We need the lower end of a strut drive: it closes the drive and stands it on a hinge. 1,200 a year. Heights run up the strut from the hinge pin, which lies along y.

Hinge: two flanged ball bearings, 4 × 11 × 4 with a 12.5 × 1 flange, put in from between, 11.5 mm apart. The cross between them is rounded to 5.25 mm about the pin and swings ±21°. Below the pin, keep the ears within 8 mm of its axis, as they pass close over a mount.

Above: the motor housing, 46 mm across, meets this part at 34.5. Its 30.97 mm spigot reaches down to 27.3. It has four M2.5 threads at radius 19.3, at 45° to y. Brake and encoder, 26 mm across, hang down to 11.5, with 1.5 mm leads beside them.

The strut pushes and pulls up to 450 N. Its sealed rod displaces 4 cm³ of air a stroke, which must get in and out. The room is clean and dry.

Cup and fork are one piece of stainless 303, turned from bar and then milled, so no joint lies between hinge and housing.

The slot is 13.5 mm wide, which seats both flanges and leaves ears 3 mm thick. Round each 11.02 mm bearing bore 1.5 mm of wall remains at the sides and 0.8 mm at the tip. At 450 N of pull the tip works as a strap: 112 N on about 2.2 mm², or 51 MPa. The slot ends 7.5 mm above the pin, clear of the cross, with 3.5 mm of steel left below the cup's inside.

The cup is bored to 31 mm: it fits the spigot and leaves 2.5 mm round the brake for the leads. Its floor at 11 clears the encoder by 0.5 mm. Four flutes let the screw heads sit at 30.5, with 4 mm of flange under them, so the body below can narrow to 38 mm. A 2 mm hole in the cone lets the air through.

The model, in build123d:

```python
"""Lower housing."""

import math
from functools import cache
from build123d import *

LEAD_IN = 0.3  # also on edges that a hand meets
CLEAR = {2: 2.4, 2.5: 2.9, 3: 3.4, 4: 4.5}
EAR_BEARING, EAR_FLANGE, EAR_SEAT_D = (4, 11, 4), (12.5, 1), 11.02  # F694, 350 N standing each, put in from the slot
EAR_GAP = 11.5  # between the bearings
EAR_SLOT, FORK_W, FORK_T = EAR_GAP + 2 * EAR_FLANGE[1], 14, EAR_GAP + 2 * EAR_BEARING[2]
EAR_TIP, EAR_CORNER, EAR_EDGE, EAR_RIM, FORK_DEPTH, FORK_FILLET = 6.3, 3.7, 1.2, 0.5, 7.5, 1
CUP_Z, CUP_R, CUP_CONE = 9, 19, (12.5, 12.5)  # the cone's small radius and its top
BODY_R, BODY_CONE, SEAM_Z = 23, (24.5, 28.5), 34.5
VENT_D, VENT_R = 2, 15
FLUTE_R = 19.3
FLUTE_D = 5
FLUTE_Z = 30.5
DIAGONALS = (45, 135, 225, 315)
CUP_BORE, CUP_FLOOR, CUP_CORNER = 31, 11, 1.5
HEAD_D = 22.5
ROOT2 = math.sqrt(2)
DOWN = (Align.CENTER, Align.CENTER, Align.MAX)


def turn(point, angle):
    c, s = math.cos(math.radians(angle)), math.sin(math.radians(angle))
    return (point[0] * c - point[1] * s, point[0] * s + point[1] * c)


def circle_of(radius, angles, start=0):
    return [turn((radius, 0), start + a) for a in angles]


def shape(points, plane=Plane.XY):
    """A flat face with these corners."""
    area = sum(a[0] * b[1] - b[0] * a[1] for a, b in zip(points, points[1:] + points[:1]))
    with BuildSketch(plane) as sketch:
        Polygon(*(points if area > 0 else points[::-1]), align=None)
    return sketch.sketch


def section(points):
    """The half section (radius, height) of a round piece."""
    return shape(list(points), Plane.XZ)


@cache
def lead_in(d):
    """The chamfer at the mouth of a bore that goes down from z = 0."""
    with BuildPart() as cone:
        Cone(d / 2 - LEAD_IN, d / 2 + LEAD_IN, 2 * LEAD_IN, align=DOWN)
    return cone.part


def facing(origin, out):
    return Location(Plane(origin, z_dir=out))


def ear_cuts(pin_z, tip):
    """The slot, the cut corners, the chamfered rims and the bearing bore of a fork whose ears point along tip (1 or -1)."""
    end, x, y = pin_z + tip * EAR_TIP, FORK_W / 2, FORK_T / 2
    with BuildPart() as cuts:
        with BuildSketch(Plane.YZ):
            with Locations((0, pin_z + tip)):
                RectangleRounded(EAR_SLOT, 2 * (FORK_DEPTH + 1), FORK_FILLET)
        extrude(amount=HEAD_D, both=True)
        for side in (-1, 1):
            corner = [(side * (x - EAR_CORNER - 1), end + tip), (side * (x + 1), end + tip), (side * (x + 1), end - tip * (EAR_CORNER + 1))]
            extrude(shape(corner, Plane.XZ), HEAD_D, both=True)
        slant = (x + EAR_TIP - EAR_CORNER) / ROOT2
        for angle, reach in ((-45, slant), (0, EAR_TIP), (45, slant)):
            for side in (-1, 1):
                rim = [(side * (y - EAR_RIM - 0.1), tip * (reach + 0.1)), (side * (y + 0.1), tip * (reach + 0.1)), (side * (y + 0.1), tip * (reach - EAR_RIM - 0.1))]
                extrude(shape(rim, Plane.YZ).moved(Pos(0, 0, pin_z) * Rot(0, angle, 0)), x, both=True)
        with Locations(facing((0, 0, pin_z), (0, 1, 0))):
            Cylinder(EAR_SEAT_D / 2, 2 * HEAD_D)
        with Locations(*[facing((0, side * EAR_SLOT / 2, pin_z), (0, -side, 0)) for side in (-1, 1)]):
            add(lead_in(EAR_SEAT_D))
    return cuts.part


CUP_OUTSIDE = [(CUP_CONE[0], CUP_Z), (CUP_R, CUP_CONE[1]), (CUP_R, BODY_CONE[0]), (BODY_R, BODY_CONE[1]), (BODY_R, SEAM_Z - 0.2), (BODY_R - 0.2, SEAM_Z)]
CUP_INSIDE = [(CUP_BORE / 2 + LEAD_IN, SEAM_Z), (CUP_BORE / 2, SEAM_Z - LEAD_IN), (CUP_BORE / 2, CUP_FLOOR + CUP_CORNER), (CUP_BORE / 2 - CUP_CORNER, CUP_FLOOR)]
FLUTES = circle_of(FLUTE_R, DIAGONALS)
CONE_SLOPE = (CUP_CONE[1] - CUP_Z) / (CUP_R - CUP_CONE[0])
VENT = ((0, VENT_R, CUP_Z + (VENT_R - CUP_CONE[0]) * CONE_SLOPE), tuple(Vector(0, CONE_SLOPE, -1).normalized()))


@cache
def fork_plan():
    with BuildSketch() as plan:
        Rectangle(FORK_W, FORK_T)
        chamfer(plan.vertices(), EAR_EDGE)
    return plan.sketch


with BuildPart() as cup:
    revolve(section([(0, CUP_Z), *CUP_OUTSIDE, *CUP_INSIDE, (0, CUP_FLOOR)]), Axis.Z)
    extrude(fork_plan().moved(Pos(0, 0, CUP_Z)), -CUP_Z - EAR_TIP)
    fillet(cup.edges().filter_by(GeomType.LINE).filter_by_position(Axis.Z, CUP_Z, CUP_Z), FORK_FILLET)
    add(ear_cuts(0, -1), mode=Mode.SUBTRACT)
    with Locations(*[facing((*p, CUP_Z), (0, 0, -1)) for p in FLUTES]):
        CounterBoreHole(CLEAR[2.5] / 2, FLUTE_D / 2, FLUTE_Z - CUP_Z)
    with Locations(facing(*VENT)):
        Cylinder(VENT_D / 2, 6, mode=Mode.SUBTRACT)

result = cup.part
```
